Design the carrier for the front end of a robot joint's motor shaft. It also parts the gear's grease from the motor and centres the gear.

Datum is the floor of a recess in the housing, 116 mm across and 1.5 deep, with six M3 threads on a 107 mm circle and a 100 mm bore going on behind.

Ahead of the datum: a 60 mm lip seal, 7 wide, from 1.5 to 8.5; a wave washer, 60.5 × 64.5 mm, from 10 to 11.5; then a floating 50 × 65 × 7 bearing up to 18.5. The gear's brim has a 116 mm bore from 1.5 to 5 and must be held within hundredths. Its flexing diaphragm comes down to 4.5, and its cup is 80 mm inside.

Behind the datum the winding begins at 1.5, up to 90 mm across, and the stator core at 5.

The shaft turns at 2,222 rpm. The washer presses with about 60 N; the joint's torque goes elsewhere. 500 a year.

Everything here hangs on concentricity, so rim, bearing seat and seal seat are turned in one chucking from 6061-T6 bar. The part stays bare.

The rim is 115.98 mm across and 3 mm thick. Half of that sits in the housing's recess and half stands proud into the brim's bore, so one diameter centres both. The diaphragm is then only 1.5 mm away, less than the height of an M3 cap head, so the six screws are countersunk.

The hub is 70 mm across and reaches into the 80 mm cup. It leaves 2.5 mm of wall round the bearing seat, which is bored 65.03 mm so that the outer ring can float. The seal rests against a shoulder with a 55 mm bore.

Behind the rim a 99.9 mm skirt enters the housing's bore and carries an O-ring groove 2 mm wide. It is 4.2 mm long, 0.8 mm short of the core, and its 94 mm bore clears the winding by 2 mm all round.

CAD program (build123d, mm):

```python
"""Front plate.

z runs from the hub's front end toward the motor; the brief's datum, the floor of the housing's recess, lies at z = 19.5.
Z_ sizes are stations from the joint's output face, where the same floor lies at 48.5.
"""

import math
from build123d import *

FIT = 0.03                # play of spigots and sliding seats (H7/g6)
CLOSE_FIT = 0.02
EDGE, LEAD = 0.3, 0.5     # broken edge, lead-in chamfer
CLEAR = {2: 2.2, 2.5: 2.7, 3: 3.4, 4: 4.5, 5: 5.5}       # clearance holes
SINK = {2: 4.0, 2.5: 5.0, 3: 6.9}                        # countersinks
PLATE_T = 6
SPLINE_T = 12.5
RACE_W = 24
BRIM_T = 3.5
Z_INNER = PLATE_T + SPLINE_T
Z_RACE = Z_INNER + 1
Z_BRIM = Z_RACE + RACE_W
Z_HOUSING = Z_BRIM + BRIM_T
FRONT_SCREWS = (53.5, 6, 15)
BRIM_BORE = 116
FRONT_GROOVE_D = 97.7
FRONT_GROOVE_W = 2
FRONT_BEARING = (50, 65, 7)
FLOATING_SEAT_D = FRONT_BEARING[1] + FIT
Z_FRONT_BEARING = 30
MOTOR_SEAL, Z_MOTOR_SEAL = (50, 60, 7), 40                     # keeps the gear's grease from motor and brake
WASHER_H = 1.5
FRONT_T, FRONT_SUNK, FRONT_HUB_D, FRONT_L, FRONT_BORE = 3, 1.5, 70, 19.5, 55
Z_FRONT = Z_HOUSING + FRONT_SUNK - FRONT_L
Z_WASHER = Z_FRONT_BEARING + FRONT_BEARING[2]
STATOR_D = 100
FRONT_SKIRT_D, FRONT_SKIRT_BORE, FRONT_SKIRT_L = STATOR_D - 0.1, 94, 4.2       # the front plate seals in the housing's bore for the stator


def polar(r, angle):
    return r * math.cos(math.radians(angle)), r * math.sin(math.radians(angle))


def angles(circle):
    return [circle[2] + 360 * k / circle[1] for k in range(circle[1])]


def spots(circle):
    return [polar(circle[0], a) for a in angles(circle)]


def on_front(circle, z=0):
    return [Pos(x, y, z) * Rot(180, 0, 0) for x, y in spots(circle)]


def contour(profile):
    """Corners (diameter, z[, chamfer[, radius]]) as points (r, z, signed radius of the arc that leads there)."""
    points = []
    for k, (d, z, *edge) in enumerate(profile):
        here, size = Vector(d / 2, z), max(edge, default=0)
        if not size:
            points.append((here.X, here.Y, 0))
            continue
        back, on = ((Vector(p[0] / 2, p[1]) - here).normalized() for p in (profile[k - 1], profile[(k + 1) % len(profile)]))
        a, b = here + back * size, here + on * size
        points += [(a.X, a.Y, 0), (b.X, b.Y, math.copysign(size, back.cross(on).Z) if len(edge) > 1 else 0)]
    return points


def groove(d, floor_d, z, width):
    return [(d, z), (floor_d, z), (floor_d, z + width), (d, z + width)]


def half_section(profile):
    """The sketch that a turned piece is revolved from."""
    points = contour(profile)
    with BuildSketch(Plane.XZ) as sketch:
        with BuildLine():
            for a, b in zip(points, points[1:] + points[:1]):
                if b[2]:
                    RadiusArc(a[:2], b[:2], b[2])
                else:
                    Line(a[:2], b[:2])
        make_face()
    return sketch.sketch


WASHER_SEAT, MOTOR_SEAL_STOP = Z_WASHER + WASHER_H - Z_FRONT, Z_MOTOR_SEAL + MOTOR_SEAL[2] - Z_FRONT
FRONT_GROOVE = FRONT_L + (FRONT_SKIRT_L - FRONT_GROOVE_W) / 2
FRONT_PLATE_PROFILE = [
    (FLOATING_SEAT_D, 0, LEAD), (FRONT_HUB_D, 0, LEAD), (FRONT_HUB_D, FRONT_L - FRONT_T, 0, 1.5), (BRIM_BORE - CLOSE_FIT, FRONT_L - FRONT_T, EDGE),
    (BRIM_BORE - CLOSE_FIT, FRONT_L, EDGE), (FRONT_SKIRT_D, FRONT_L), *groove(FRONT_SKIRT_D, FRONT_GROOVE_D, FRONT_GROOVE, FRONT_GROOVE_W),
    (FRONT_SKIRT_D, FRONT_L + FRONT_SKIRT_L, EDGE), (FRONT_SKIRT_BORE, FRONT_L + FRONT_SKIRT_L, EDGE), (FRONT_SKIRT_BORE, FRONT_L),
    (FRONT_BORE, FRONT_L, EDGE), (FRONT_BORE, MOTOR_SEAL_STOP), (MOTOR_SEAL[1], MOTOR_SEAL_STOP), (MOTOR_SEAL[1], WASHER_SEAT, EDGE),
    (FLOATING_SEAT_D, WASHER_SEAT)]

with BuildPart() as plate:
    revolve(half_section(FRONT_PLATE_PROFILE), Axis.Z)
    with Locations(*on_front(FRONT_SCREWS, FRONT_L - FRONT_T)):
        CounterSinkHole(CLEAR[3] / 2, SINK[3] / 2, FRONT_T, 90)

result = plate.part
```
